A 3/8 in waterjet tube is held in its fitting by a ring screwed onto its end, and that ring is your part. The tube's thread is 3/8-24 UNF, left-hand.

A nut pushes the ring from behind. Taking the nut's open front end as datum, its recess is 13.8 mm in diameter for 9.85 mm, then narrows at 45° to 9.7 mm at 11.9 mm deep. The ring must bear on that slope and centre the tube. It must also stand at least 1.2 mm out of the nut, so that with no tube fitted it meets the socket floor before the nut's head meets the body.

Tightening loads it with up to 45 kN along the axis; water pressure alone pushes with 22 kN. It works wet, with paste on the bearing face. We make 2,000 a year.

To keep the stress low at 45 kN, the ring uses nearly all the width that the recess allows. At 13.5 mm diameter it keeps 0.3 mm of play, so the slope and not the recess wall centres it. Its wall outside the tube thread is 72 mm², stressed to 626 MPa.

A 1.7 mm bevel at 45° bears between 10.1 and 13.5 mm diameter. That is 63 mm² and 714 MPa, the higher of the two, so it is made of 17-4PH stainless aged to 1,000 MPa yield.

The length is 13.5 mm. On the slope this leaves 1.8 mm standing out of the nut, and it gives nearly 13 turns of thread to spread the load.

It is turned from round bar, with the bevel and the left-hand thread cut in one holding so that the push stays in line with the tube. The front edge has a 0.3 mm chamfer.

The part in CadQuery (millimetres):

```python
"""Collar: x = 0 is its bevelled end, 11.7 mm inside the nut's open front end; +x points out of the nut."""

import cadquery as cq

INCH = 25.4
EDGE = 0.3  # edge break
TUBE_D = 3 / 8 * INCH
COLLAR_D = 13.5
COLLAR_L = 13.5
COLLAR_BEVEL = 1.7  # 45 degree thrust face

collar = cq.Workplane("YZ").circle(COLLAR_D / 2).extrude(COLLAR_L)
# Thrust bevel and front edge
collar = collar.faces("<X").edges().chamfer(COLLAR_BEVEL)
collar = collar.faces(">X").edges().chamfer(EDGE)
# Left-hand thread for the tube
collar = collar.faces(">X").workplane().hole(TUBE_D)

result = collar
```
